Four pins pass the push of a descending plate to a tip stripper, and springs lift them again. Design the pin.

Datum: top face of the stripper, on the pin's axis; z up.

- Stripper: held by an M2.5 screw that reaches 6 mm up into the pin.
- Guide: a 4.2 mm hole from z = 5 to 36, with wider holes above and below.
- Return spring: stands on z = 36, 4.3 mm inside and 5.3 mm outside. Its upper end must be held at z = 64 by a stock retaining clip, DIN 6799 size 3.2, 0.6 mm thick.
- Driving plate: its underside is at z = 78 when dosing ends. It goes 3 mm further to blow out, and only then may it touch the pin. It pushes 15 mm.

Normal load is about 50 N a pin, or 100 N if two pins carry everything. Yearly quantity: 1,200.

The plate's blow-out position sets the length: 78 - 3 = 75 mm. A shorter pin would waste ejecting travel; a longer one would push tips during blow-out.

A 4 mm diameter slides in the 4.2 mm guide and passes inside the spring. I turn it from 303 stainless, which resists corrosion without a coating that would wear in the guide.

The clip groove is 3.2 mm in diameter and 0.65 mm wide, with its lower edge just under z = 64. The spring pushes the clip, and so the pin and stripper, upward.

The lower end has an M2.5 thread 7 mm deep, 1 mm more than the screw needs. This is the weakest section: 100 N over 7.7 mm² is 13 MPa. A 0.3 mm chamfer breaks the upper edge where the plate makes contact.

The part in build123d (millimetres):

```python
"""Ejector pin."""

from build123d import *

DOWN = (0, 0, -1)
ABOVE, BELOW = (Align.CENTER, Align.CENTER, Align.MIN), (Align.CENTER, Align.CENTER, Align.MAX)
CUT = Mode.SUBTRACT
THREAD_PITCH = {2.5: 0.45, 3: 0.5, 4: 0.7, 5: 0.8, 6: 1, 8: 1, 16: 1}  # M8 and M16 are fine
HEAD_Z = 241
NOZZLE_PLATE_T = 5
BLOCK_Z = HEAD_Z + NOZZLE_PLATE_T
BLOCK_H = 39
BLOCK_TOP = BLOCK_Z + BLOCK_H
PIN_D = 4
PIN_L = 75
PIN_THREAD = 7
CLIP_GROOVE, CLIP_T = 3.2, 0.6  # DIN 6799
RETURN_SPRING = {"wire": 0.5, "outer": 5.3, "active_coils": 18, "free_length": 36, "fitted_length": 28}
SPRING_SUNK = 8
SPRING_Z = BLOCK_TOP - SPRING_SUNK
CLIP_Z = SPRING_Z + RETURN_SPRING["fitted_length"]


def facing(way, points):
    return [Plane(point, z_dir=way).location for point in points]


def drilled(way, points, d, depth):
    with Locations(*facing(way, points)):
        Cylinder(d / 2, depth, align=BELOW, mode=CUT)


def tapped(way, points, d, depth):
    """Blind threads, drilled two pitches deeper."""
    drilled(way, points, d, depth)
    drilled(way, points, d - THREAD_PITCH[d], depth + 2 * THREAD_PITCH[d])


with BuildPart() as pin:
    Cylinder(PIN_D / 2, PIN_L, align=ABOVE)
    chamfer(pin.edges().sort_by(Axis.Z)[-1], 0.3)
    tapped(DOWN, [(0, 0, 0)], 2.5, PIN_THREAD)
    with Locations((0, 0, CLIP_Z - HEAD_Z - 0.05)):
        Cylinder(PIN_D, CLIP_T + 0.05, align=ABOVE, mode=CUT)
        Cylinder(CLIP_GROOVE / 2, CLIP_T + 0.05, align=ABOVE)

result = pin.part
```
